- Moving half of a 36 V, 50 Hz contactor magnet; it travels 3 mm and drags a plastic contact carrier with it.
- Datum: its own pole plane, and the axis of the centre leg.
- Opposite poles: centre 10 x 10 mm, set back 0.15 mm from the outer ones; these lie 12.5 to 18.5 mm from the axis, 10 mm thick.
- Coil former: square bore, 10.4 mm at the tightest, reaching 12 mm from the axis. When closed, its end is 11.1 mm behind the pole plane.
- Flux density in the centre leg: 1.35 T.
- Carrier finger: enters across the 10 mm thickness to 8.5 mm. It is 3 mm along the travel (13.9 to 16.9 mm behind the poles) and 3.8 mm wide, with 1.3 mm corners on the pole side. A low crown on its rear side reaches 17.1 mm and takes the pull at mid-thickness.
- Peak pull on the finger: 25 N, 500,000 times.
- Open-position stop: 18 mm behind the poles.
- Yearly need: 300,000.

The piece must conduct alternating flux and pull a finger through the same iron. I stamp it from 0.5 mm electrical steel as an E, 18 mm long, stack it to 10 mm and set four rivets. All three poles are ground in one plane: the outer ones meet their opposites, and the 0.15 mm left at the centre keeps the magnet from sticking.

The yoke is 6.5 mm, which clears the coil former by 0.4 mm when closed. The finger's slot is 3.4 x 4.2 mm and sits on the axis, where the flux parts to either side. At the slot's edge the yoke carries only 2.1 / 5 of each half's flux through 3.1 mm, about 0.9 T.

Behind the slot a 0.9 mm web takes the pull. Even if one sheet carried all 25 N, the stress would be (25 x 4.2 / 8) / (0.5 x 0.9² / 6) = 194 MPa. The slot's pole-side corners are rounded 1.5 mm, to clear the finger's.

The part in OpenSCAD (millimetres):

```openscad
// Armature. Its back is on x = 0 and its poles are on x = 18.
// E_BACK, FINGER_X and CROWN_X count backwards from a plane 1.5 mm in front of the poles.

$fn = 96;

PLAY = 0.2;
FINGER_X = [15.4, 18.4];
FINGER_H = 3.8;
FINGER_R = 1.3;
CROWN_X = 18.6;
STACK = 10;
E_BACK = 19.5;
E_LENGTH = 18;
E_R = 1.5;
YOKE = 6.5;
CENTRE_LEG = 10;
OUTER_LEG = [12.5, 18.5];
RIVET_D = 1.6;
RIVETS = [for (x = [3.2, 12.5], z = [15.5, -15.5]) [x, z]];

// A rectangle from x = 0 toward +x, centred in z, with its two corners on x = 0 rounded.
module round_backed(length, height, r) {
    hull() {
        for (k = [1, -1])
            translate([r, k * (height / 2 - r)])
                circle(r);
        translate([length / 2, -height / 2])
            square([length / 2, height]);
    }
}

// The sheet of an E-shaped stack with its back on x = 0 and its legs toward +x.
module e_sheet() {
    difference() {
        union() {
            difference() {
                round_backed(E_LENGTH, 2 * OUTER_LEG[1], E_R);
                translate([YOKE, -OUTER_LEG[0]])
                    square([E_LENGTH, 2 * OUTER_LEG[0]]);
            }
            translate([E_R, -CENTRE_LEG / 2])
                square([E_LENGTH - E_R, CENTRE_LEG]);
        }
        for (p = RIVETS)
            translate(p)
                circle(RIVET_D / 2 + 0.05);
    }
}

// The slot for the finger, rounded on its +x side.
module finger_slot() {
    x0 = E_BACK - CROWN_X;
    x1 = E_BACK - FINGER_X[0] + PLAY;
    translate([x1, 0])
        mirror([1, 0])
            round_backed(x1 - x0, FINGER_H + 2 * PLAY, FINGER_R + PLAY);
}

rotate([90, 0, 0])
    linear_extrude(STACK, center = true)
        difference() {
            e_sheet();
            finger_slot();
        }
```
